Inside a toy's receiver case, a soft lithium pouch cell lies under a circuit board with sharp solder pins. Please design what keeps them apart, also when the toy is dropped. One per toy, 40,000 a year.

Datum: the case's floor, under the middle of the cell. The cell is 25.5 x 38 x 6.2 mm and lies on 0.5 mm of foam tape. It needs about 0.5 mm free above it. Low ribs on the floor surround it, 28.9 x 41.4 mm over their outsides and 5 mm high. The board's underside is 10.9 mm above the floor, and is screwed down last. Two leads of 1.2 mm leave the cell side by side at x 9, at the +y end, near the floor. They then run past the +x side, 16.7 mm from the middle.

No screws or glue, please: the cell has to be replaceable.

A box turned upside down over the cell does the job with one piece. It slips over the floor's ribs with 0.1 mm of play a side, so the ribs locate it. The inside is 7.2 mm high: tape, cell and 0.5 mm of air.

The walls are 1.1 mm of polycarbonate, which should keep a solder pin out in a fall. Over them the guard is 31.3 mm wide, so it ends 15.65 mm from the middle and clears the leads on the +x side.

Its roof is 8.3 mm above the floor, which leaves 2.6 mm under the board for the pins. Four small pips near the corners bridge that space up to 0.05 mm below the board. Once the board is screwed down the guard cannot lift, and when the case is opened it comes off by hand.

A notch 3.6 mm wide and 3.5 mm high at the +y end lets both leads out. Its sides lean by 3 degrees, because the two halves of the mould shut on each other there. The rest is a plain drafted box, parted at its rim.

The model, in build123d:

```python
"""Cell guard. Shuts the cell in a room of its own, away from the board's pins and the case's openings. It slips over the cradle, and the board holds it down by four pips."""

from build123d import *

DRAFT = 0.6
WALL = 1.5
PLAY = 0.1
SHUT_OFF = 3  # the lean of notches and slots where the mould's halves shut on each other
BOX_BACK = -23.5
BOARD_TOP = -9.5
BOARD_THICK = 1.6
CELL_SIZE = (25.5, 38, 6.2)
CELL_PAD = 0.5
CELL_PLAY = 0.5
CRADLE_RIB, GUARD_WALL, CELL_LEAD_D, CELL_LEAD_AT = 1.2, 1.1, 1.2, 9


def slab(width, length, corner=0, at=(0, 0)):
    with BuildSketch() as outline:
        with Locations(at):
            RectangleRounded(width, length, corner) if corner else Rectangle(width, length)
    return outline.sketch


def discs(radius, *places):
    with BuildSketch() as outline:
        with Locations(*(places or [(0, 0)])):
            Circle(radius)
    return outline.sketch


def raised(sketch, start, end, draft=DRAFT, mode=Mode.ADD):
    """Extrudes a sketch from one height to another; it narrows on the way by the draft."""
    if end > start or not draft:
        return extrude(sketch.moved(Location((0, 0, start))), amount=abs(end - start), dir=(0, 0, end - start), taper=draft, mode=mode)
    prism = extrude(sketch, amount=start - end, dir=(0, 0, 1), taper=draft, mode=Mode.PRIVATE)
    return mirror(prism, about=Plane.XY.offset(start / 2), mode=mode)


BOARD_UNDER = BOARD_TOP - BOARD_THICK
CRADLE = [size + 2 * (CELL_PLAY + CRADLE_RIB) for size in CELL_SIZE[:2]]  # over its ribs
GUARD_ROOM = CELL_PAD + CELL_SIZE[2] + CELL_PLAY


def guard_body(wall):
    with BuildPart() as body:
        raised(slab(CRADLE[0] + 2 * (PLAY + wall), CRADLE[1] + 2 * (PLAY + wall), 1.5 + wall), 0, GUARD_ROOM + wall)
        fillet(body.edges().group_by(Axis.Z)[-1], 0.4 + wall)
    return body.part


def lead_notch(mode=Mode.PRIVATE):
    return raised(slab(3 * CELL_LEAD_D, 3 * GUARD_WALL, at=(CELL_LEAD_AT, CRADLE[1] / 2)), 0, 3.5, SHUT_OFF, mode)


pips = [(i * (CRADLE[0] / 2 - 2), j * (CRADLE[1] / 2 - 4)) for i in (-1, 1) for j in (-1, 1)]
with BuildPart() as guard:
    add(guard_body(GUARD_WALL))
    add(guard_body(0), mode=Mode.SUBTRACT)
    raised(discs(0.9, *pips), GUARD_ROOM + GUARD_WALL, BOARD_UNDER - BOX_BACK - WALL - 0.05, 2)
    lead_notch(Mode.SUBTRACT)

result = guard.part
```
